Between and above two wheels of a warehouse robot, a cover hides the drive boards and wiring; it rides on the wheels' carrier plate, which lifts 25 mm. Heights are above the rail with the wheels down, widths from the middle, depths from the plate's back. The wheels are 160 mm in diameter, centred at ±205 mm and 80 mm high; a measuring roller of 70 mm diameter turns at −92 mm, 35 mm high, on a sprung arm that lets it rise or fall by 4.1 mm. The 6 mm plate offers M4 fixing points: the end of a 36 mm spacer at 0, 42 mm high, and holes for screws from behind at ±245, 225 mm high. Fixed posts begin at ±306 mm, with flanges further in that reach a depth of 26 mm, and a fixed battery panel begins 281 mm up. Passing robots allow a depth of 46 mm. The plan is 800 a year.

This is a large, shallow, unloaded skin, so I vacuum-form it from 3 mm flame-retardant ABS and trim it on the router. The sides have 3° of draft and the front edge is rounded by 6 mm.

The outline is a T: a middle web between the wheels and a band above them, joined by arcs of 90 mm radius that stay at least 11 mm from the tyres. A routed 80 mm opening leaves 5 mm round the roller, and still 0.9 mm when its arm is fully up.

The cover moves past fixed parts, and they set its edges. Its back is at 27 mm depth, 1 mm in front of the post flanges. It is 604 mm wide, 4 mm inside the posts. Its top, at 255 mm, rises to 280 mm, 1 mm below the battery panel. The face is at 45 mm.

A formed sheet has no bosses of its own. One screw goes through the skin at the foot, and the two upper points get bosses glued inside, so the band's face stays plain. The foot screw's head may stand only 1 mm proud of the face, so it is an ultra-low one of 0.9 mm; a common M4 button head, 2.2 mm high, would reach 47.2 mm and could strike a passing robot.

The model, in build123d:

```python
"""Long cover, lying on its back: X is the width from the middle, to the right as seen from outside, Y the height above the rail, Z the depth from the plate's back."""

from collections import namedtuple
from functools import cache
from math import radians, tan
from build123d import *

CAVITY_X, CAVITY_Y = 330, 230  # half sizes
Side = namedtuple("Side", "name out wheel_u rail_u plate_half plate_top cover_half cover_top cover_back raised deck_screws")
LONG = Side("Long", CAVITY_Y, 205, 294, 311, 490, 301, 255, 27, 0, (-270, -40, 200, 270))
SHORT = Side("Short", CAVITY_X, 197, 245, 261, 490, 264, 497, 7, 12, (-180, -40, 185))
ROLLER_R = 35
ROLLER_INSET = 113
LASER_U = 70
LOOP_U = 216
COVER_FACE, COVER_T, COVER_DRAFT, COVER_EDGE, COVER_HOLE = 45, 3, 3, 6, 5.5
COVER_FOOT, COVER_SHOULDER, ARCH, ROLLER_ARCH = 26, 173, 92, 40
GRID_PITCH, GRID_ROW, GRID_COLUMNS, GRID_ROWS = 44.5, 44, 11, 4
RECESS, RECESS_DEPTH, RECESS_Z = 26, 2, 384
LOW_SCREW = (0, 42)
SHORT_COVER_SCREWS = [(u * GRID_PITCH, RECESS_Z + v * GRID_ROW) for u, v in ((-5, 1.5), (5, 1.5), (-5, -1.5), (5, -1.5), (0, 0.5), (0, -1.5))]
NOTCH, NOTCHES = (26, 20), [(-LOOP_U, SHORT.cover_top), (LOOP_U, SHORT.cover_top), (LASER_U + 5, COVER_FOOT)]  # cut only in the short cover, a sister part, for its cables and laser
UP = (0, 0, 1)
ON_BASE = (Align.CENTER, Align.CENTER, Align.MIN)


def outline(corners, plane=Plane.XY):
    """A sketch through corners (x, y), or (x, y, radius) where they are round."""
    with BuildSketch(plane) as sketch:
        with BuildLine():
            Polyline(*[corner[:2] for corner in corners], close=True)
        make_face()
        for x, y, radius in (corner for corner in corners if len(corner) == 3):
            fillet(sketch.vertices().sort_by_distance((x, y, 0))[0], radius)
    return sketch.sketch


def slab(corners, z0, z1, mode=Mode.ADD):
    extrude(outline(corners, Plane.XY.offset(z0)), z1 - z0, dir=UP, mode=mode)


def rectangle(x0, x1, y0, y1, *radius):
    return [(x0, y0, *radius), (x1, y0, *radius), (x1, y1, *radius), (x0, y1, *radius)]


def centred(size, at=(0, 0), *radius):
    return rectangle(at[0] - size[0] / 2, at[0] + size[0] / 2, at[1] - size[1] / 2, at[1] + size[1] / 2, *radius)


def symmetric(right):
    return right + [(-x, *rest) for x, *rest in reversed(right)]


def level(points, z):
    return [(x, y, z) for x, y in points]


def facing(point, way):
    return Plane(point, z_dir=way).location


def rods(d, length, points, way=UP, mode=Mode.ADD):
    with Locations(*[facing(point, way) for point in points]):
        Cylinder(d / 2, length, align=ON_BASE, mode=mode)


def holes(d, depth, points, way=UP):
    rods(d, depth, points, way, Mode.SUBTRACT)


def formed_body(corners, face, back, inset=0):
    """The drafted body of a formed cover, or with inset the room inside it."""
    with BuildPart() as body:
        with BuildSketch(Plane.XY.offset(back)):
            add(outline(corners))
            offset(amount=(face - back) * tan(radians(COVER_DRAFT)) - inset)
        extrude(amount=face - back - inset, taper=COVER_DRAFT)
        fillet(body.edges().group_by(Axis.Z)[-1], COVER_EDGE - inset)
    return body.part


def roller_at(side):
    return (ROLLER_INSET - side.wheel_u, ROLLER_R)


def cover_corners(side):
    arch = side.wheel_u - ARCH
    return symmetric([(arch, COVER_FOOT, 12), (arch, COVER_SHOULDER, ARCH - 2), (side.cover_half, COVER_SHOULDER, 20), (side.cover_half, side.cover_top - 1, 25)])


def recesses(size, face):
    with BuildPart() as pits:
        with BuildSketch(Plane.XY.offset(face - RECESS_DEPTH)):
            with Locations((0, RECESS_Z)), GridLocations(GRID_PITCH, GRID_ROW, GRID_COLUMNS, GRID_ROWS):
                Rectangle(size - 2 * RECESS_DEPTH, size - 2 * RECESS_DEPTH)
        extrude(amount=RECESS_DEPTH, taper=-45)
    return pits.part


def cover_room(side, back):
    with BuildPart() as room:
        add(formed_body(cover_corners(side), COVER_FACE, back, COVER_T))
        if side is SHORT:
            add(recesses(RECESS + 2.5, COVER_FACE - COVER_T), mode=Mode.SUBTRACT)
    return room.part


def wheel_cover(side):
    with BuildPart() as cover:
        add(formed_body(cover_corners(side), COVER_FACE, side.cover_back))
        add(cover_room(side, side.cover_back - 1), mode=Mode.SUBTRACT)
        holes(2 * ROLLER_ARCH, COVER_FACE, level([roller_at(side)], 0))
        holes(COVER_HOLE, COVER_FACE, level([LOW_SCREW] + (SHORT_COVER_SCREWS if side is SHORT else []), 0))
        if side is SHORT:
            add(recesses(RECESS, COVER_FACE), mode=Mode.SUBTRACT)
            for at in NOTCHES:
                slab(centred((NOTCH[0], 16), at), 0, NOTCH[1], Mode.SUBTRACT)
    return cover.part


@cache
def make_long_cover():
    return wheel_cover(LONG)


result = make_long_cover()
```
